The middle roof of a toy train swings down behind a robot's chest as the robot's head comes up. Sizes are in train form: y rearward, z up from the floor.

It is carried by the head's hinge block, axis at y = -65, z = 60. The block is 18 mm wide and stands up through the roof's front edge. It has two 2.6 mm holes for 2.3 x 8 mm screws at x = ±3.2. Their seat is at y = -55.8, z = 59.3 and tilts 25° forward from level.

The outside must continue the train's skin: z = 67 at y = -60, rising to 74 from y = -11. The side panels end below it at z = 64, falling to 60.4 at y = -58. Ahead, the nose has a throat 27.6 mm wide for it. Behind, it fills an opening 47.2 mm wide from y = 0 to 20. A gearbox under its tail tops out at z = 72.3 and can support it.

A hand may press on it with 15 N. Build rate: 100,000 a year.

Most of this part is skin that has to line up with three neighbours. I mould it in white ABS as an open trough with a 1.5 mm wall. Its turned-down sides stiffen it as far as the tail. The tail is nearly flat, but 15 N at its root raises only about 12 MPa there.

The underside of the tail is at z = 72.5, 0.2 mm above the gearbox. A press by hand is therefore carried at both ends, by the hinge block and the gearbox, and doesn't bend the hinge.

The gap is 0.3 mm above the side panels and about 0.6 mm beside the tail. A tongue 26.4 mm wide reaches forward into the nose's throat. The tail narrows to 46 mm and ends at y = 18.8. The front corners are cut away, because they would hit the nose's edge as the roof swings.

Two bosses inside stand on the tilted seat and take thread-forming screws from the hinge block's side, so none shows on the roof. Two raised fields, 0.5 mm high, break up the plain surface. The mould opens along the screws, 25° forward of plumb, so plumb rear edges would catch in it by 0.23 mm. The fields therefore rise the way it opens, with 3° of draft, and their rear edges lean 28° forward.

The part in CadQuery (millimetres):

```python
"""Roof. The middle roof, with its origin on the head's hinge. y is the way its mould opens, up and 25° forward in the train; z points forward and down. HEAD_DOWN turns it into train form."""

import math
import cadquery as cq

WALL = 1.5
PILOT = 1.8
SCREW_BOSS = 4.8
TIP_Y = -126
ROOF_Z = 74
CHIN_Z = 14
LEDGE_Z = 64
NOSE_HALF, NOSE_TAPER, NOSE_RISE = 35.6, 62, 115  # half width, and the lengths over which width and height grow
SEAM = 0.6
NOSE_SEAM = [(-76.5, 4), (-73, 40), (-54, 52), (-58, 62), (-69, 72)]
SIDE_STATIONS = [(2, 0, 0), (-18, 0, 0), (-38, 0.3, 1), (-58, 1, 3.6), (-78, 1, 6.2)]  # y, how far the side has become the nose, how far the ledge has sunk
HATCH_HALF, HATCH_Y = 23.6, 20  # half width and rear end of the opening that the tail fills
HEAD_PIVOT = (-65, 60)
SCREEN_SLOPE = 25
NECK_HALF = 9
NECK_Y = -6
ROOF_SCREWS = [(-3.2, -8), (3.2, -8)]
HEAD_DOWN = cq.Location((0, *HEAD_PIVOT), (1, 0, 0), 90 + SCREEN_SLOPE)


def outline(points, grow):
    """The sharp corners of a clockwise outline, offset outward by grow."""
    flat = [cq.Vector(u, v) for u, v in points]
    corners = []
    for k, p in enumerate(flat):
        come, go = (p - flat[k - 1]).normalized(), (flat[(k + 1) % len(flat)] - p).normalized()
        out = cq.Vector(-(come + go).y, (come + go).x).normalized()
        p = p + out * (grow / math.cos(come.getAngle(go) / 2))
        corners.append((p.x, p.y))
    return corners


def plate(points, low, high):
    """A raised plate with round corners (z, x), narrowing from low to high."""
    sketch = cq.Sketch().polygon([*points, points[0]]).vertices().fillet(1)
    return cq.Workplane("ZX", origin=(0, low, 0)).placeSketch(sketch).extrude(high - low, taper=3)


def pilot(centre, start, end):
    """A drafted hole for a self-tapping screw, with a lead-in."""
    way, mouth = math.copysign(0.3, end - start), PILOT / 2 + 0.05
    profile = [(0, start), (mouth + 0.3, start), (mouth, start + way), (mouth - 0.0105 * abs(end - start - way), end), (0, end)]
    return cq.Workplane("XY", origin=(centre[0], 0, centre[1])).polyline(profile).close().revolve(360, (0, 0), (0, 1))


def nose_half(y, inset=0.0, tip=0.0):
    """Half the nose's width in plan, inset at its sides and at its tip."""
    share = min((y - TIP_Y - tip) / (NOSE_TAPER - tip), 1)
    return (NOSE_HALF - inset) * math.sqrt(1 - (1 - share) ** 2.3)


def nose_arch(y, inset=0.0, foot=CHIN_Z):
    """The skin's height over its foot, and how full its section is: 2 is an ellipse."""
    rise, share = min((y - TIP_Y - inset) / (NOSE_RISE - inset), 1), min((y - TIP_Y) / 100, 1)
    return (ROOF_Z - foot - inset) * (1 - (1 - rise) ** 2.05) ** 0.64, 2.1 + 3.1 * share**2 * (3 - 2 * share)


def skin(inset=0.0, foot=CHIN_Z, end=-48):
    """Nose and roof as one smooth body: round at the tip, nearly square behind."""
    arches, steps = [], 20
    for k in range(steps + 1):
        run = 0.12 + (end - TIP_Y - inset - 0.12) * (k / steps) ** 2
        y = TIP_Y + inset + run
        half, (high, full) = nose_half(y, inset, inset), nose_arch(y, inset, foot)
        points = []
        for turn in (math.pi * j / 20 for j in range(21)):
            c, s = math.cos(turn), math.sin(turn)
            reach = (abs(c) ** full + abs(s) ** full) ** (-1 / full)
            points.append(cq.Vector(half * c * reach * (1 - 0.03 * s * reach), y, foot + high * s * reach))
        arch = cq.Edge.makeSpline(points, parameters=[float(j) for j in range(21)])
        arches.append(cq.Wire.assembleEdges([arch, cq.Edge.makeLine(points[-1], points[0])]))
    return cq.Solid.makeLoft(arches)


THROAT = 13.8
upright = HEAD_DOWN.inverse


def stand(work):
    """Turns a body from train form into the roof's own frame."""
    return cq.Workplane(obj=work.val().moved(upright))


def roof_skin(inset):
    return cq.Workplane(obj=skin(inset, CHIN_Z - (inset > 0), HATCH_Y + 4 + inset).moved(upright))


end = (upright * cq.Location((0, HATCH_Y - 2 * SEAM, ROOF_Z - 1))).toTuple()[0][2]
ledge = [(y, LEDGE_Z - sunk + SEAM / 2) for y, _, sunk in SIDE_STATIONS]

# the front plate is notched in the middle, where its two overlapping halves cross
front = plate([(-12, 12.3), (-34.9, 14.1), (-34.9, -6.15), (-21.45, -6.15)], -4, 5).mirror("YZ", union=True)
rear = plate([(-35.7, 14.6), (-59.5, 14.1), (-59.5, -14.1), (-35.7, -14.6)], -14, -1)
raised = roof_skin(-0.5)
# they rise the way the mould opens, as plumb rear edges would catch in it
roof = roof_skin(0).union(raised.intersect(front)).union(raised.intersect(rear))

# hollow, with the screw bosses left standing
hollow = roof_skin(WALL)
boss_long = 8 - (NECK_Y + WALL)
boss_radius = (SCREW_BOSS - 0.2) / 2
for x, z in ROOF_SCREWS:
    hollow = hollow.cut(
        cq.Workplane(
            obj=cq.Solid.makeCone(
                boss_radius,
                boss_radius + boss_long * math.tan(math.radians(0.6)),
                boss_long,
                cq.Vector(x, NECK_Y + WALL, z),
                cq.Vector(0, 1, 0),
            )
        )
    )
roof = roof.cut(hollow)

# all that lies behind the nose's seam and above the ledge, and the throat
behind_nose = (
    cq.Workplane("YZ")
    .polyline(outline([*NOSE_SEAM, (-70, 90), (40, 90), (40, 4)], -2 * SEAM))
    .close()
    .extrude(50, both=True)
)
above_ledge = (
    cq.Workplane("YZ")
    .polyline([(40, ledge[0][1]), *ledge[1:], (-78, 90), (40, 90)])
    .close()
    .extrude(50, both=True)
)
throat = cq.Workplane("XY").box(2 * (THROAT - SEAM), 31, 28).translate((0, -60.5, 66))
roof = roof.intersect(stand(behind_nose.intersect(above_ledge).union(throat)))

# these corners swing past the nose's seam
corners = (
    cq.Workplane("XZ", origin=(0, 10, 0))
    .polyline([(21, -5), (27, -9.4), (40, -9.4), (40, 5), (21, 5)])
    .close()
    .extrude(30)
)
roof = roof.cut(corners).cut(corners.mirror("YZ"))

hatch = (
    cq.Workplane("XY")
    .box(50 - (HATCH_HALF - SEAM), 50 + SEAM, 30, centered=False)
    .translate((HATCH_HALF - SEAM, -SEAM, 50))
)
roof = roof.cut(stand(hatch)).cut(stand(hatch.mirror("YZ")))

roof = roof.cut(cq.Workplane("XY").box(100, 70, 30).translate((0, -15, end - 15)))
neck = [(NECK_HALF + 0.3, -1.3), (NECK_HALF + 0.3, 2.4), (THROAT, 5.3), (THROAT, 20)]
roof = roof.cut(
    cq.Workplane("XZ", origin=(0, 20, 0))
    .polyline([*neck, *((-x, z) for x, z in reversed(neck))])
    .close()
    .extrude(40)
)
for p in ROOF_SCREWS:
    roof = roof.cut(pilot(p, NECK_Y + WALL, 2.8))

result = roof
```
